Needed: the outer seal of a robot arm's seam, 3,000 a year, five to an arm.

- The seam is a groove 6.5 mm wide between two rims of 98 mm diameter. A plastic ring of 96.4 mm forms its floor.
- At three of the five seams, one rim is a steel flange that turns up to 175° either way at 180°/s. The other rim and the plastic ring stand still. At the other two seams nothing turns.
- Drag must stay low, because the controller senses contact from motor current.
- Grease is allowed on the running face. Protection is IP54.
- The seal is fitted, and removed for service, over a neighbouring barrel of 101.5 mm, without parting it.

An unbroken ring has no joint to leak, but it must pass a 101.5 mm barrel. From a bore of 95.9 mm that is a stretch of about 6 %, easy for NBR, which also stands the grease.

The bore is 0.5 mm under the plastic ring's diameter, so the band lies snug on it. That stretch of 0.5 % presses with only about 1 N in all, too little to hold the band. The still rim keeps it from creeping round with the flange: it takes the same push as the lip, up to 60 N, but dry. With friction of 0.5 there and 0.2 under the greased lip, 30 N holds against 12. So the lip is greased, and the other edge is kept dry.

Only one edge should rub. The band is 6.8 mm wide in a 6.5 mm groove, so that edge presses 0.3 mm into the steel rim. Over its last 1.5 mm the outside tapers until a flat of 0.25 mm is left. The plastic ring backs this lip, so it is squashed rather than bent. With a modulus of 5 MPa for the NBR, the band pushes endways with 60 N at most. Grease keeps the drag down: with friction of 0.2 it is 12 N at a radius of 48 mm, or 0.6 N m, about 1 % of the joint's rated 64 N m. At 180°/s it slides at only 0.15 m/s.

The same band serves the two fixed seams. It is compression moulded; the small chamfer lies on the edge that stands still.

CAD program (FreeCAD, mm):

```python
"""Large band."""

import FreeCAD as App
import Part
from FreeCAD import Vector

LEAD = 0.3  # lead-in chamfer
LAND = 1  # under each edge of the slide ring
RING_WALL = 1.2
BAND_STRETCH, BAND_LIP = 0.5, 0.3  # under size on the slide ring, and into the rim that the lip runs on
LIP_FLAT, LIP_LENGTH = 0.25, 1.5

seam = 98
gap = 4.5
pilot = seam - 4
seam_width = gap + 2 * LAND

bore, tip = pilot + 2 * RING_WALL - BAND_STRETCH, seam_width + BAND_LIP
points = [
    Vector(bore / 2, 0, 0),
    Vector(seam / 2 - LEAD, 0, 0),
    Vector(seam / 2, 0, LEAD),
    Vector(seam / 2, 0, tip - LIP_LENGTH),
    Vector(bore / 2 + LIP_FLAT, 0, tip),
    Vector(bore / 2, 0, tip),
]
half = Part.Face(Part.makePolygon(points + points[:1]))

result = half.revolve(Vector(0, 0, 0), Vector(0, 0, 1), 360)
Part.show(result)
```
